Drive sprocket for a rubber track; two per mower, 800 a year.

The track has a 60 mm pitch, and its cords lie 7 mm outside the running face. Its drive pockets are 16 wide, 32 long and 9.3 deep, on the centre line. Guide horns stand on both sides of them, 30 mm apart at the foot.

The gearbox shaft is 25 in diameter, with an 8 × 7 × 32 key seated 4 deep. It has a shoulder 28 mm inboard of the track's centre plane and ends 13 mm outboard of it, with an M10 thread in its end.

It turns at 100 rpm and gives 67 N m continuously, 120 at peak. The machine must reach 3.5 km/h and climb with 580 N of pull on this track. Track tension loads the sprocket with 2,200 N. Mud and stones get carried round with the track.

Speed and pull settle the teeth. Twelve would need 580 N × 0.1146 m = 66.5 N m, all that the gearbox gives. Ten would reach 3.6 km/h, with almost no margin. Eleven give 3.96 km/h and need 61 N m. Their pitch radius is 105, so the rim runs at 98, under the cords.

The teeth are 12 wide and 9 high, which leaves 2 mm each side in the pocket and 0.3 at the bottom. The 22 mm rim passes between the horns with 4 mm each side.

Four spokes, 26 × 12, leave openings for mud to fall out. At peak torque they see about 16 MPa.

The hub is 50 across and reaches 28 inboard, to the shaft's shoulder, and 14 outboard. That is 1 mm past the shaft's end, so an end washer clamps it. The key presses on the hub with 9,600 / (3 × 24) = 133 MPa, which ductile iron bears.

Sand casting forms teeth and spokes with 4 degrees of draft from a middle parting. Only the hub is faced, bored and broached.

CAD program (CadQuery, mm):

```python
"""Sprocket. A four-spoked casting, parted at z = 0; the long end of its hub points to the gear case, at -z."""

import math
import cadquery as cq

DRAFT, CAST_FILLET = 2, 2.5
SPROCKET_R = 98
SPROCKET_TEETH = 11
SPROCKET_RIM, SPROCKET_W, SPOKES, SPOKE_W, SPOKE_T = 15, 22, 4, 26, 12
TOOTH_H, TOOTH_ROOT, TOOTH_TIP, TOOTH_W, TOOTH_FILLET = 9, 23, 12, 12, 2
BOSS_D, BOSS_IN, BOSS_OUT = 50, 28, 14  # the sprocket's hub, each way from its middle plane
SHAFT_D = 25
KEY_W = 8
KEYWAY = 3.3
KEY_PLAY = 0.08


def tan(a):
    return math.tan(math.radians(a))


def turned(points):
    """A round piece, from its half section (r, z)."""
    return cq.Workplane("XZ").polyline(points).close().revolve(360, (0, 0, 0), (0, 1, 0))


def edges_near(casting, radius, low, high):
    """The edges whose middles lie near this radius, and between these heights on either side of the parting."""
    def near(edge):
        middle = edge.positionAt(0.5)
        return abs(math.hypot(middle.x, middle.y) - radius) < 1 and low < abs(middle.z) < high

    return casting.edges().filter(near).vals()


def drafted(width, height):
    """A section that narrows both ways from the parting."""
    tip = width / 2 - height / 2 * tan(2 * DRAFT)
    return [(width / 2, 0), (tip, height / 2), (-tip, height / 2), (-width / 2, 0), (-tip, -height / 2), (tip, -height / 2)]


def flank(z):
    """The tooth's section at this height."""
    less = abs(z) * tan(2 * DRAFT)
    root, tip = SPROCKET_R - 4, SPROCKET_R + TOOTH_H - less
    points = [
        (root, less - TOOTH_ROOT / 2 - 2),
        (tip, less - TOOTH_TIP / 2),
        (tip, TOOTH_TIP / 2 - less),
        (root, TOOTH_ROOT / 2 + 2 - less),
    ]
    section = cq.Sketch().polygon(points + points[:1]).vertices(">X").fillet(5 - less).reset()
    return section.moved(cq.Location(cq.Vector(0, 0, z)))


lean, rim, hub = tan(DRAFT) * SPROCKET_W / 2, SPROCKET_R - SPROCKET_RIM, BOSS_D / 2

tooth = cq.Workplane("XY").placeSketch(flank(-TOOTH_W / 2), flank(0), flank(TOOTH_W / 2)).loft(ruled=True)

sprocket = turned([
    (rim + lean, SPROCKET_W / 2),
    (rim, 0),
    (rim + lean, -SPROCKET_W / 2),
    (SPROCKET_R - lean, -SPROCKET_W / 2),
    (SPROCKET_R, 0),
    (SPROCKET_R - lean, SPROCKET_W / 2),
])
sprocket = sprocket.union(turned([
    (SHAFT_D / 2, BOSS_OUT - 0.5),
    (SHAFT_D / 2, 0.5 - BOSS_IN),
    (SHAFT_D / 2 + 0.5, -BOSS_IN),
    (hub - BOSS_IN * tan(DRAFT), -BOSS_IN),
    (hub, 0),
    (hub - BOSS_OUT * tan(DRAFT), BOSS_OUT),
    (SHAFT_D / 2 + 0.5, BOSS_OUT),
]))

spoke = (
    cq.Workplane("YZ", origin=(hub - 6, 0, 0))
    .polyline(drafted(SPOKE_W, SPOKE_T))
    .close()
    .extrude(rim - hub + 8)
)
for i in range(SPOKES):
    sprocket = sprocket.union(spoke.rotate((0, 0, 0), (0, 0, 1), i * 360 / SPOKES))

# the spokes' top and bottom edges at the hub, and all their edges at the rim
hub_ends = edges_near(sprocket, hub, SPOKE_T / 2 - 0.1, SPOKE_T / 2 + 0.1)
rim_ends = edges_near(sprocket, rim, 0.1, SPOKE_T / 2 + 0.1)
sprocket = sprocket.newObject(hub_ends + rim_ends).fillet(CAST_FILLET)

for i in range(SPROCKET_TEETH):
    sprocket = sprocket.union(tooth.rotate((0, 0, 0), (0, 0, 1), i * 360 / SPROCKET_TEETH))
on_rim = edges_near(sprocket, SPROCKET_R, 1, TOOTH_W / 2 + 1)
sprocket = sprocket.newObject(on_rim).fillet(TOOTH_FILLET)

keyway = cq.Workplane("XY", origin=(0, 0, -BOSS_IN)).box(
    SHAFT_D / 2 + KEYWAY, KEY_W + KEY_PLAY, BOSS_IN + BOSS_OUT, centered=(False, True, False)
)
result = sprocket.cut(keyway)
```
